A robot keeps its axis positions by a small battery. The battery and its circuit board come out together through a hatch in the rear panel, on a lid that is designed here.
- Hatch: 85 x 22 mm, centred on the lid, with M4 threads in the panel 47 mm to each side. A gasket seals the joint.
- Board: 35 x 21 mm, on two M3 self-clinching standoffs for 4.2 mm holes, placed at (−13.5, 6) and (13.5, −6) from its centre.
- Battery: 26 x 15 x 15 mm, held by a strap with two M3 screws 39 mm apart; the strap is 46 mm long.
- Both must pass the hatch while mounted, and no screw of theirs may break the seal.
- Main sockets sit below and screw heads above: keep within 28 mm of height.
- Indoors, opened every few years. 1,200 a year.

The lid is also the tray for what it covers. It is laser-cut from 4 mm 5052 sheet, tapped, tumbled and painted.

Its size is 106 x 27 mm. That gives the gasket 2.5 mm along the hatch's long edges, and 10.5 mm at the ends, where the two M4 screws pass.

Board and strap share the 85 mm of the hatch. The board's centre is 23.5 mm to one side and the battery's 19 mm to the other. Together they then reach from −41 to +42 mm, just inside the opening's ±42.5.

The strap's screws go into threads in the plate, at −0.5 and 38.5 mm. Four millimetres of thickness gives M3 eight turns. The standoffs are pressed into their 4.2 mm holes. All of these holes lie inside the gasket's window, so they don't cut the sealing land. But they go right through the lid, where the gasket can't close them. Pressing closes the holes round the standoffs; the four M3 threads stay open to the outside. So the screws of strap and board go in with medium thread lock, which fills the threads, and get it afresh whenever they are undone.

The model, in OpenSCAD:

```openscad
// Battery plate.

$fn = 96;

CLEAR = 4.5;
PANEL_THICK = 4;
BATTERY_U = 19;
BATTERY_SCREWS = [[-47, 0], [47, 0]];
HOLDER_SCREWS = [[-19.5, 0], [19.5, 0]];
HOLDER_THREAD = 3;
BOARD_U = -23.5;
BOARD_HOLES = [[-13.5, 6], [13.5, -6]];
STANDOFF = 4.2;
BATTERY_PLATE = [106, 27];
CORNER_R = 3;
eps = 0.01;

// A rectangle with round corners.
module centred(size, r) {
    offset(r = r)
        square([size[0] - 2 * r, size[1] - 2 * r], center = true);
}

module drill(d, places) {
    for (p = places)
        translate([p[0], p[1], -eps])
            cylinder(d = d, h = PANEL_THICK + 2 * eps);
}

difference() {
    linear_extrude(height = PANEL_THICK)
        centred(BATTERY_PLATE, CORNER_R);

    drill(CLEAR, BATTERY_SCREWS);
    translate([BOARD_U, 0, 0])
        drill(STANDOFF, BOARD_HOLES);
    translate([BATTERY_U, 0, 0])
        drill(HOLDER_THREAD, HOLDER_SCREWS);
}
```
